Where a Ø220 grinding spindle moves up and down through the roof of a wet chamber, a 3 mm rubber wiper, Ø268 outside, seals round it, and this part presses the rubber on to the roof. The roof's opening is Ø228, with six M4 nuts on a Ø250 circle about the spindle's axis, 60° apart. At the bottom of its 130 mm stroke a casting on the spindle comes down to 15 mm above the roof, so rubber, clamp and screw heads must all stay below that; mist and water reach the part, and the yearly need is 40.

Six screws alone would let the rubber lift between them, as they sit 131 mm apart along the circle. A flat ring spreads their grip.

I laser-cut it from 2 mm stainless 304 and passivate it. With 3 mm of rubber below and low M4 button heads above, the stack is a little over 7 mm high, about half of the 15 mm there is.

Outside it is Ø268, flush with the rubber. Inside it is Ø232. That keeps the metal 6 mm off the spindle and leaves the wiper's lip free to flex as the spindle changes direction. The ring is 18 mm wide, and the Ø4.5 holes lie in its middle with 6.75 mm of metal on each side.

A flat blank needs no bending or machining, and either face can go up.

The model, in CadQuery:

```python
"""Wiper ring."""

import cadquery as cq

CLEAR = {3: 3.4, 4: 4.5, 5: 5.5, 6: 6.6, 8: 9, 10: 11, 12: 13.5, 16: 17.5}
SHEET = 2
HOUSING_D = 220
WIPER_D = 268

result = (
    cq.Workplane("XY")
    .circle(WIPER_D / 2)
    .circle((HOUSING_D + 12) / 2)
    .extrude(SHEET)
    .polarArray(250 / 2, 0, 360, 6)
    .circle(CLEAR[4] / 2)
    .cutThruAll()
)
```
